- Carries the controls on top of an outdoor robot, and covers the opening that they hang through.
- Datum: the opening's middle. The opening is 75 x 103 mm with its corners cut off by 12 mm; M4 screws stand at (±37, ±54.5).
- A foam gasket round the opening, squeezed to 1 mm, pushes up all round.
- Three 16 mm switches with 19 mm nuts: emergency stop (24 mm head), start and key.
- One charging socket: 18 mm body, 29 mm square flange, M3 screws on a 22 mm square.
- One snap-in meter, 48 x 23 mm; its catches grip 4 mm under the bezel, of which 1 mm is gasket.
- A 2.4 GHz antenna, 40 x 7 mm, is stuck underneath and must receive through the panel.
- IP64. 100 a year.

The antenna rules out metal, and the gasket needs a plate that stays flat between corner screws. Phenolic laminate is stiff and lets radio through. It is milled and drilled from sheet, then painted.

The meter's catches allow 3 mm of panel, so that is its thickness. The outline is 88 x 122 mm, which overlaps the opening by 6.5 mm at the sides and 9.5 mm at the ends.

The stop and start switches stand in one column, 30 mm apart, with key and charging socket in the other. That leaves a clear strip up the middle for the antenna. The meter lies across the other end.

Switch and socket holes have 0.2 mm of play, and the meter's cut-out 0.4 mm, with rounded corners that a cutter can follow. The small play keeps each control centred on its own gasket. Four 4.5 mm holes take the panel's screws.

CAD program (build123d, mm):

```python
"""Control panel. Laminate: stiff enough to squeeze its gasket, and the antenna under it can receive."""

from build123d import *

CORNERS = {"front left": (1, -1), "rear left": (1, 1), "rear right": (-1, 1), "front right": (-1, -1)}
CLEAR = {3: 3.4, 4: 4.5, 5: 5.5, 6: 6.6, 8: 9, 10: 10.5}  # clearance holes
PANEL_W = 88
PANEL_L = 122
PANEL_T = 3
PANEL_R = 2
PANEL_SCREWS = [(a * 37, b * 54.5) for a, b in CORNERS.values()]
STOP_AT, START_AT, KEY_AT, SOCKET_AT, METER_AT = (21, 39), (21, 9), (-21, 39), (-21, 9), (0, -28)
SWITCH_D = 16
SWITCH_PLAY = 0.2
SOCKET_D = 18
SOCKET_PITCH = 22
SOCKET_SCREWS = [(SOCKET_AT[0] + a * SOCKET_PITCH / 2, SOCKET_AT[1] + b * SOCKET_PITCH / 2) for a, b in CORNERS.values()]
METER_W = 48
METER_L = 23
METER_R = 1.5

with BuildPart() as panel:
    with BuildSketch():
        RectangleRounded(PANEL_W, PANEL_L, PANEL_R)
        with Locations(*PANEL_SCREWS):
            Circle(CLEAR[4] / 2, mode=Mode.SUBTRACT)
        with Locations(STOP_AT, START_AT, KEY_AT):
            Circle((SWITCH_D + SWITCH_PLAY) / 2, mode=Mode.SUBTRACT)  # 16 mm panel switches
        with Locations(SOCKET_AT):
            Circle((SOCKET_D + SWITCH_PLAY) / 2, mode=Mode.SUBTRACT)
        with Locations(*SOCKET_SCREWS):
            Circle(CLEAR[3] / 2, mode=Mode.SUBTRACT)
        with Locations(METER_AT):
            RectangleRounded(METER_W + 0.4, METER_L + 0.4, METER_R + 0.2, mode=Mode.SUBTRACT)
    extrude(amount=PANEL_T)

result = panel.part
```
